Protective earth wires must be joined to the painted steelwork of a mains-powered medical machine. This part is the connection point on the steel.

- One sits on top of a box tube 60 mm wide with a 4 mm wall, the other on the side of a 120 x 80 mm tube with a 3 mm wall.
- It takes a ring terminal 10 mm wide and 1 mm thick with a 5.3 mm hole, held by an M5 x 8 screw.
- The terminal needs bare metal under its whole ring, although the steelwork is powder coated all over.
- The screw is driven straight down the part's axis after the machine is standing.
- No load except the tug of a 3 mm wire.
- Dry, indoors.
- 300 a year.

An M5 thread cut straight into a 3 mm wall would have under four turns, and the paint around it would have to be scraped off. A welded boss solves both.

It is a 12 mm length of 12 mm round bar in S235, sawn and tapped M5 right through in a jig. The diameter covers the 10 mm terminal with 1 mm to spare all round and leaves 3.5 mm of steel outside the thread. Under a 1 mm terminal the M5 x 8 screw engages 7 mm, so it clamps well before it could reach the tube.

The boss is welded on before coating. Its end face is masked, which is easy on a small raised face and leaves clean metal exactly where the terminal sits.

The model, in build123d:

```python
"""Earth boss."""

import math
from collections import namedtuple
from build123d import *

X, Y, Z = Vector(1, 0, 0), Vector(0, 1, 0), Vector(0, 0, 1)
PITCH = {3: 0.5, 4: 0.7, 5: 0.8, 6: 1, 8: 1.25, 10: 1.5, 12: 1.75}


def tan(a): return math.tan(math.radians(a))


EARTH_BOSS_H = 12
STUD_D = 12


def stand(at, way, across=None):
    """The place of a piece whose own z points along way."""
    way = Vector(way).normalized()
    across = Vector(across) if across is not None else (X if abs(way.X) < 0.9 else Y)
    return Plane(at, x_dir=across - way * across.dot(way), z_dir=way).location


def turned(*profile):
    """The solid that an outline of (radius, z) gives about Z."""
    with BuildPart() as p:
        with BuildSketch(Plane.XZ):
            with BuildLine():
                Polyline(*profile, close=True)
            make_face()
        revolve(axis=Axis.Z)
    return p.part


Bore = namedtuple("Bore", "at way d deep kind sink", defaults=("drill", 0))


def down(points, z, d, deep, kind="drill", sink=0):
    return [Bore(Vector(x, y, z), -Z, d, deep, kind, sink) for x, y in points]


def drill(bores):
    """Cuts the holes into the piece that is being built."""
    tools = []
    for b in bores:
        r = b.d / 2
        mouth = [(0, 0), (b.sink / 2, 0), (r, b.sink / 2 - r)] if b.sink else [(0, 0), (r, 0)]
        floor = [(r, b.deep), (0, b.deep + r * tan(31) * (b.kind == "pilot"))]
        if b.kind == "blind":
            core, end = (b.d - PITCH[b.d]) / 2, b.deep + 3 * PITCH[b.d]
            floor = [(r, b.deep), (core, b.deep), (core, end), (0, end + core * tan(31))]
        tools.append(stand(b.at, b.way) * turned(*mouth, *floor))
    if tools:
        add(tools, mode=Mode.SUBTRACT)


Cut = namedtuple("Cut", "kind sizes length bores mitre bevel corner", defaults=((), 0, 0, 2))
EARTH_BOSS = Cut("round", (STUD_D,), EARTH_BOSS_H, down([(0, 0)], EARTH_BOSS_H, 5, EARTH_BOSS_H, "tap"))
cut = EARTH_BOSS

with BuildPart() as p:
    with BuildSketch(Plane.XY.offset(-60)):
        if cut.kind == "box":
            w, h, wall = cut.sizes
            RectangleRounded(w, h, cut.corner * wall)
            RectangleRounded(w - 2 * wall, h - 2 * wall, (cut.corner - 1) * wall, mode=Mode.SUBTRACT)
        elif cut.kind == "rect":
            Rectangle(*cut.sizes)
        else:
            Circle(cut.sizes[0] / 2)
            if cut.kind == "tube":
                Circle(cut.sizes[0] / 2 - cut.sizes[1], mode=Mode.SUBTRACT)
    extrude(amount=cut.length + 60)
    split(bisect_by=Plane((0, 0, 0), z_dir=(-tan(cut.mitre), -tan(cut.bevel), 1)))
    drill(cut.bores)

result = p.part
```
